Please design the mount for the front lens of a narrow-beam stage light, with which the focus is set once on the finished lamp, from the front.

The lens is acrylic, 64 mm across, 18.5 mm thick and 41 g. Its rear is flat; the front is a dome with a 34.3 mm crown radius and a conic constant of -0.6. Measure from the lens's flat face at mid-focus. The plastic ring in front of the head has an M68 x 1 internal thread from 1 to 9 mm ahead of that face. The lens must move 2.5 mm either way. From the front, only the annulus between the lens and the thread can be reached.

Light that strikes the mount must not scatter into the beam. The position is locked with silicone afterwards. 3,000 a year, for dry indoor use.

Focusing by a thread needs no extra parts, so the mount is a threaded ring: M68 x 1 outside and 8 mm long. One turn moves the lens 1 mm. At mid-focus 7 mm of thread engage, and at the inner end of the travel still 4.5 mm.

The lens goes in from the rear. A 64.3 mm bore, 3.75 mm deep, ends at a 61 mm stop on which the dome rests in 0.1 mm of silicone. The depth follows from the dome's shape at 61 mm, and puts the flat face level with the ring's rear. The lens can't fall out forwards.

Two holes, 1.5 mm wide and 2 mm deep, in the front face take a pin spanner.

I turn it from 6061-T6 aluminium tube, since a solid bar would nearly all become chips. Thread, seat and stop are cut in one chucking so that the lens stays centred. Black anodising keeps down stray light.

The model, in OpenSCAD:

```openscad
// Lens cell.

$fn = 192;

CONIC = -0.6;
LENS = [64, 18.5, 34.3];
LENS_BED = 0.1;
CELL_D = 68;
CELL_L = 8;
CELL_BORE = LENS[0] + 0.3;
CELL_STOP = LENS[0] - 3;
// holes for a pin spanner
CELL_KEY_D = 1.5;
CELL_KEY_DEPTH = 2;
CELL_KEYS = [[0, -31.9], [0, 31.9]];
eps = 0.01;

// From a lens's flat face to the shoulder of that bore, on which its dome is bedded.
function seat_depth(glass, stop) =
    let (
        thickness = glass[1],
        crown = glass[2],
        r = stop / 2,
        sag = r^2 / (crown + sqrt(crown^2 - (1 + CONIC) * r^2))
    )
    round((thickness - sag + LENS_BED) * 100) / 100;

CELL_SEAT = seat_depth(LENS, CELL_STOP);

module cell() {
    difference() {
        cylinder(d = CELL_D, h = CELL_L);
        translate([0, 0, -eps])
            cylinder(d = CELL_STOP, h = CELL_L + 2 * eps);
        translate([0, 0, -eps])
            cylinder(d = CELL_BORE, h = CELL_SEAT + eps);
        for (p = CELL_KEYS)
            translate([p[0], p[1], CELL_L - CELL_KEY_DEPTH])
                cylinder(d = CELL_KEY_D, h = CELL_KEY_DEPTH + eps);
    }
}

cell();
```
